One part under a vacuum chamber's base joins the chamber to its pump hose, air leak, vacuum switch, vent valve and a test gauge, at about 7 Pa; 200 a year. Its top meets the base round a 10 mm port, the datum, with M4 threads 13 mm to the sides and 11 mm to front and rear, and it hangs through a 53 × 35 mm opening in a deck whose underside is 4.5 mm below the base. The hose nipple (M12 × 1) faces the rear, the switch (M10 × 1) the front, the leak (M10 × 1) the right and the gauge port (M10 × 1) down, all with 6.5 mm stubs and O-rings under their heads; on the left an M12 × 1 solenoid with a 24 mm hexagon moves a 5 mm rubber pad from 8 to 9.5 mm inside its mounting face, opens it with 1.2 N against the atmosphere, and draws air through an M5 filter from below.

Six connections in one block save the pipes and joints between them. At 200 a year I mill it from solid aluminium, 50 × 32 × 34 mm, which passes the deck's opening with 1.5 mm all round.

A 10 mm bore runs down from the port, and all side ports meet it 20 mm below the top. That is 15.5 mm under the deck, so the solenoid's hexagon, 13.9 mm to its corners, can turn. Each vacuum fitting has a counterbore 1.15 mm deep for its O-ring, and the top has a ring groove of the same depth.

The vent's seat is a raised ring, 3 mm across and 0.5 mm high, round a 2 mm hole. The atmosphere holds the pad on it with 0.1013 MPa × 7.1 mm² = 0.7 N, which the 1.2 N spring overcomes. On a flat floor the whole 5 mm pad could seal, and 2.0 N would keep it shut. Filtered air enters beside the seat through a 2.5 mm hole.

The model, in CadQuery:

```python
"""Manifold. Origin: the pumping port on its top face."""

import cadquery as cq

PITCH = {2: 0.4, 3: 0.5, 4: 0.7, 5: 0.8, 6: 1.0}
CLEAR = {3: 3.4, 4: 4.5, 5: 5.2}
DRILL_POINT = 0.3  # length of the 118 degree point, in diameters
CORD, GROOVE_W, GROOVE_DEPTH = 1.5, 2.1, 1.15  # O-ring cord and its face groove


class Tap:
    """A blind tapped hole."""

    def __init__(self, d, pitch, depth, drilled):
        self.d, self.pitch, self.depth, self.drilled = d, pitch, depth, drilled


SIDES = (-1, 1)
PORT_D = 10
SMALL_RING = 11
NIPPLE_RING = 12
PORT_RING = 15
MANIFOLD_SIZE = (50, 32, 34)
MANIFOLD_SCREWS = [(s * 13, t * 11) for t in SIDES for s in SIDES]
GALLERY, PORT_DEPTH, SEAT_HOLE, SENSE_HOLE, AIR_HOLE = 20, 24, 2, 4, 2.5  # every hexagon turns clear of the deck
NIPPLE_TAP, VENT_TAP, PORT_TAP, FILTER_TAP = Tap(12, 1, 8, 10), Tap(12, 1, 6, 10), Tap(10, 1, 8, 10), Tap(5, PITCH[5], 5.3, 6.6)
VENT_INLET_X, VENT_SEAT = -17, (3, 0.5)  # the raised seat's diameter and height
NIPPLE_BORE = 7
MANIFOLD_PORTS = [  # face, its distance from the middle, thread, O-ring, passage
    (">Y", MANIFOLD_SIZE[1] / 2, NIPPLE_TAP, NIPPLE_RING, NIPPLE_BORE),
    ("<Y", MANIFOLD_SIZE[1] / 2, PORT_TAP, SMALL_RING, SENSE_HOLE),
    (">X", MANIFOLD_SIZE[0] / 2, PORT_TAP, SMALL_RING, SENSE_HOLE),
    # Port for a test gauge
    ("<Z", MANIFOLD_SIZE[2] - GALLERY, PORT_TAP, SMALL_RING, PORT_TAP.d - PORT_TAP.pitch),
]


def gland(bore):
    """The diameter of the recess for an O-ring of that bore."""
    return bore + 2 * (CORD + 0.1)


length, width, height = MANIFOLD_SIZE
middle = (0, 0, -GALLERY)
block = (
    cq.Workplane("XY", origin=(0, 0, -height))
    .box(length, width, height, centered=(True, True, False))
    .faces(">Z").workplane(origin=(0, 0, 0))
    .hole(PORT_D, PORT_DEPTH)
    .faces(">Z").workplane(origin=(0, 0, 0))
    .pushPoints(MANIFOLD_SCREWS)
    .hole(CLEAR[4])
    .faces(">Z").workplane(origin=(0, 0, 0))
    .circle((PORT_RING + CORD + GROOVE_W) / 2)
    .circle((PORT_RING + CORD - GROOVE_W) / 2)
    .cutBlind(-GROOVE_DEPTH)
)

# Hose nipple, vacuum switch, air leak and test gauge
for face, reach, tap, ring, bore in MANIFOLD_PORTS:
    block = (
        block.faces(face).workplane(origin=middle)
        .cboreHole(bore, gland(ring), GROOVE_DEPTH, reach)
        .faces(face).workplane(origin=middle)
        .cboreHole(tap.d - tap.pitch, tap.d, tap.depth, tap.drilled)
    )

# Vent valve with a raised seat; it breathes through the filter
seat = (
    cq.Workplane("YZ", origin=(-length / 2 + VENT_TAP.drilled, 0, -GALLERY))
    .circle(VENT_SEAT[0] / 2)
    .extrude(-VENT_SEAT[1])
)
block = (
    block.faces("<X").workplane(origin=middle)
    .cboreHole(VENT_TAP.d - VENT_TAP.pitch, VENT_TAP.d, VENT_TAP.depth, VENT_TAP.drilled)
    .union(seat)
    .faces("<X").workplane(origin=middle)
    .hole(SEAT_HOLE, length / 2)
)

major, core = FILTER_TAP.d / 2, (FILTER_TAP.d - FILTER_TAP.pitch) / 2
filter_hole = (
    cq.Workplane("XZ", origin=(VENT_INLET_X, 0, -height))
    .polyline([
        (0, 0),
        (major, 0),
        (major, FILTER_TAP.depth),
        (core, FILTER_TAP.depth),
        (core, FILTER_TAP.drilled),
        (0, FILTER_TAP.drilled + 2 * DRILL_POINT * core),
    ])
    .close()
    .revolve(360, (0, 0, 0), (0, 1, 0))
)
block = (
    block.cut(filter_hole)
    .faces("<Z").workplane(origin=(VENT_INLET_X, 0, -height))
    .hole(AIR_HOLE, height - GALLERY)
)

result = block
```
